Datum: Z along the axle, to port from the motor's mid-width.

- Drives a toy boat's paddle axle, and keeps the axle in place sideways.
- Axle: 2 mm steel, slid in from the pinion's starboard end. It has a coarse knurl, 2.3 mm over the crests, from Z −3.5 to 0.5.
- Mate: 22-tooth wheel, module 0.4, 20 degrees, 9.7 mm across, at Z 3.25 to 4.35, centres 7 mm. It rolls into mesh while turning. The axle must turn 22/13 times as fast.
- Thrust faces: port wall at Z 4.6; a boss 3.6 mm across at Z −4.5.
- Below Z 1.6 a post leaves 3.1 mm of room round the axis.
- Torque 2 N mm; a thumb pushing on a wheel can add 45 N along the axle.
- Greased, splashed. 100,000 a year.

The ratio asks for 13 teeth, and at this size the plastic between tooth root and bore is only about 1 mm. A press fit there could split it. So the teeth merely slip over the axle with a 2.1 bore, and a thicker sleeve beside them does the gripping.

The sleeve is 5.6 across, within its room, with a 2.2 bore: 0.1 tight on the knurl and 1.7 mm thick. The knurl's crests cut in over 4 mm. Even 5 MPa of grip over 28 mm² holds 5 x 28 x 0.2 x 1.1 = 31 N mm against the 2 needed. The 45 N push is to be tested.

The step between the bores stops on the knurl's end, which sets the position without a gauge. The piece spans both thrust faces with 0.15 mm of play at each end.

It is moulded in acetal. Each tooth is bevelled on its idle flank, so the wheel slides into mesh.

The part in FreeCAD (millimetres):

```python
"""Axle pinion. Its sleeve reaches the cover's boss, so that it locates the axle between the walls. The step in its bore stops on the end of the knurl."""

import FreeCAD as App
import Part
from FreeCAD import Vector
from math import acos, cos, degrees, pi, radians, sin, tan

DRAFT = 0.6
LEAD_IN = 0.3
END_PLAY = 0.15
SEAT_KNURL_D = 2.3
SEAT_KNURL_Z = 0.5
MODULE, PRESSURE_ANGLE, BACKLASH, ROOT_CLEARANCE = 0.4, 20, 0.08, 0.12
IDLER_WHEEL_TEETH = 22
AXLE_TEETH = 13
IDLER_WHEEL_TIP = 9.7
AXLE_TIP = 6
POINT = 0.35  # the teeth that slide into mesh are bevelled to a point on their idle flank, so that they can't butt
CENTRES_2 = MODULE * (IDLER_WHEEL_TEETH + AXLE_TEETH) / 2


def polar(radius, angle):
    return Vector(radius * cos(radians(angle)), radius * sin(radians(angle)), 0)


CASE_HALF, PORT_WALL, COVER_T = 6.5, 1.9, 1.2
PORT_IN, COVER_IN = CASE_HALF - PORT_WALL, COVER_T - CASE_HALF
PORT_SHOULDER, COVER_SHOULDER = PORT_IN - END_PLAY, COVER_IN + END_PLAY
BOSS_H = 0.8
AXLE_PINION_Z, SLEEVE_D, SLEEVE_Z = 1.8, 5.6, COVER_SHOULDER + BOSS_H
SLIP_BORE, SEAT_BORE = 2.1, 2.2  # only the thick sleeve grips, by 0.1 on the knurl's crests
SLOPE = tan(radians(DRAFT))


def bore_profile(*steps):
    """Half of a bore through (diameter, z) steps that rise, with a lead-in at each end."""
    (first_d, z0), *middle, (last_d, z1) = steps
    wall = [(first_d + LEAD_IN, z0), (first_d, z0 + LEAD_IN), *middle, (last_d, z1 - LEAD_IN), (last_d + LEAD_IN, z1)]
    points = [Vector(0, 0, z0), *[Vector(d / 2, 0, z) for d, z in wall], Vector(0, 0, z1)]
    return Part.Face(Part.makePolygon(points + points[:1]))


def gear_outline(teeth, tip_d, reach, shift=0, thinned=0, point=0):
    """The section of an involute spur gear, with one tooth on +X. reach: how near its axis the mate's tips come; point: the depth of the bevel on each tooth's left flank."""
    pitch_r, angle, step = MODULE * teeth / 2, radians(PRESSURE_ANGLE), 360 / teeth
    base_r, root_r, tip_r = pitch_r * cos(angle), reach - ROOT_CLEARANCE, tip_d / 2
    fillet_r = root_r + MODULE / 4  # where the round root meets the flanks
    thickness = MODULE * (pi / 2 + 2 * shift * tan(angle)) - thinned

    def half_angle(r):
        roll = acos(min(base_r / r, 1))
        return degrees(thickness / (2 * pitch_r) + tan(angle) - angle - tan(roll) + roll)

    foot_r, tops = max(base_r, fillet_r), {-1: tip_r, 1: tip_r - point}
    flanks = []
    for side, top_r in tops.items():
        flank = []
        if foot_r > fillet_r:
            flank.append(Part.LineSegment(*[polar(r, side * half_angle(r)) for r in (fillet_r, foot_r)]).toShape())
        flank.append(Part.Arc(*[polar(r, side * half_angle(r)) for r in (foot_r, (foot_r + top_r) / 2, top_r)]).toShape())
        flanks.append(flank)
    right, left = flanks
    top = Part.LineSegment(*[polar(top_r, side * half_angle(top_r)) for side, top_r in tops.items()]).toShape()
    root = Part.Arc(polar(fillet_r, half_angle(fillet_r)), polar(root_r, step / 2), polar(fillet_r, step - half_angle(fillet_r))).toShape()
    tooth = [*right, top, *left[::-1], root]
    return Part.Face(Part.Wire([edge.rotated(Vector(0, 0, 0), Vector(0, 0, 1), k * step) for k in range(teeth) for edge in tooth]))


def axle_gear():
    return gear_outline(AXLE_TEETH, AXLE_TIP, CENTRES_2 - IDLER_WHEEL_TIP / 2, thinned=BACKLASH / 2, point=POINT)


sleeve_l, step = AXLE_PINION_Z - SLEEVE_Z, (SEAT_KNURL_D - SLIP_BORE) / 2
gear = axle_gear().translated(Vector(0, 0, AXLE_PINION_Z)).extrude(Vector(0, 0, PORT_SHOULDER - AXLE_PINION_Z))
sleeve = Part.makeCone(SLEEVE_D / 2 - sleeve_l * SLOPE, SLEEVE_D / 2, sleeve_l, Vector(0, 0, SLEEVE_Z))
bore = bore_profile((SEAT_BORE, SLEEVE_Z), (SEAT_BORE, SEAT_KNURL_Z + (SEAT_KNURL_D - SEAT_BORE) / 2), (SLIP_BORE, SEAT_KNURL_Z + step),
                    (SLIP_BORE, PORT_SHOULDER)).revolve(Vector(0, 0, 0), Vector(0, 0, 1), 360)
pinion = gear.fuse(sleeve).removeSplitter().cut(bore)

result = pinion
Part.show(result)
```
